A lifting ram raises a fork carriage through two chains, which run over a pair of sheaves. Design the piece between the ram's rod and the sheaves' pin.

- The rod's end is flat, 55 mm across, with an M12 thread 24 mm deep in its middle.
- The pin is 25 mm and runs level. The sheaves' inner faces stand 26 mm apart on it.
- Each sheave is 158 mm over its rims. The chain's back runs 82.5 mm from the pin's axis.
- The four chain runs press the pin down with 32.5 kN in all. Nothing pulls the piece upward.
- Sheet guards, 3 mm thick, cover the sheaves from above. They are held by two M6 screws, 30 mm apart, square to the pin.
- Indoors, greasy. 100 a year.

The force only presses, so a plain block on the rod's end is enough: 55 x 25 flat bar of S355, sawn to 176 mm, drilled, reamed and painted.

The thickness comes from the sheaves. At 25 mm it leaves them 0.5 mm a side. The width matches the rod's 55 mm. The pin presses on its hole with 32.5 kN / (25 × 25) = 52 MPa, which S355 bears easily.

The sheaves overhang the rod, so the pin must sit more than their 79 mm radius above it. It sits at 88 mm, which leaves 9 mm. The same 88 mm above the pin puts the guards 5.5 mm clear of the chain's back. The block is therefore symmetrical about its pin hole.

An M12 thread in the foot takes a stud into the rod. The stud only locates the block, since the load never lifts it. Two M6 threads in the top hold the guards.

CAD program (FreeCAD, mm):

```python
"""Crosshead. The origin is in the middle of the pin's hole, with the pin along x and z up; the rod's end lies at z = -88."""

import FreeCAD as App
import Part
from FreeCAD import Vector

SIDES = (1, -1)  # the two guard screws lie on either side of the middle, along y
PITCH = {3: 0.5, 4: 0.7, 5: 0.8, 6: 1, 8: 1.25, 10: 1.5, 12: 1.75, 14: 1.5, 16: 2, 24: 1.5}  # M14 and M24 are fine threads
TAP_DRILL = {3: 2.5, 4: 3.3, 5: 4.2, 6: 5, 8: 6.8, 10: 8.5, 12: 10.2, 14: 12.5, 16: 14, 24: 22.5}
CROSSHEAD = (25, 55, 88)
SHEAVE_PIN_D = 25


def drilled(shape, d, depth, point, way):
    """A blind hole with its drill point, into the face at a point whose way looks out."""
    hole = Part.makeCylinder(d / 2, depth, point, -way)
    tip = Part.makeCone(d / 2, 0, 0.3 * d, point - way * depth, -way)
    return shape.cut(hole).cut(tip)


def tapped(shape, m, depth, point, way):
    """A blind thread, and the tap drill's hole under it."""
    shape = shape.cut(Part.makeCylinder(m / 2, depth, point, -way))
    return drilled(shape, TAP_DRILL[m], depth + 3 * PITCH[m], point, way)


t, w, half = CROSSHEAD
p = Part.makeBox(t, w, 2 * half, Vector(-t / 2, -w / 2, -half))
p = p.cut(Part.makeCylinder(SHEAVE_PIN_D / 2, t + 2, Vector(-t / 2 - 1, 0, 0), Vector(1, 0, 0)))
p = tapped(p, 12, 24, Vector(0, 0, -half), Vector(0, 0, -1))
for s in SIDES:
    p = tapped(p, 6, 12, Vector(0, 15 * s, half), Vector(0, 0, 1))

result = p
Part.show(result)
```
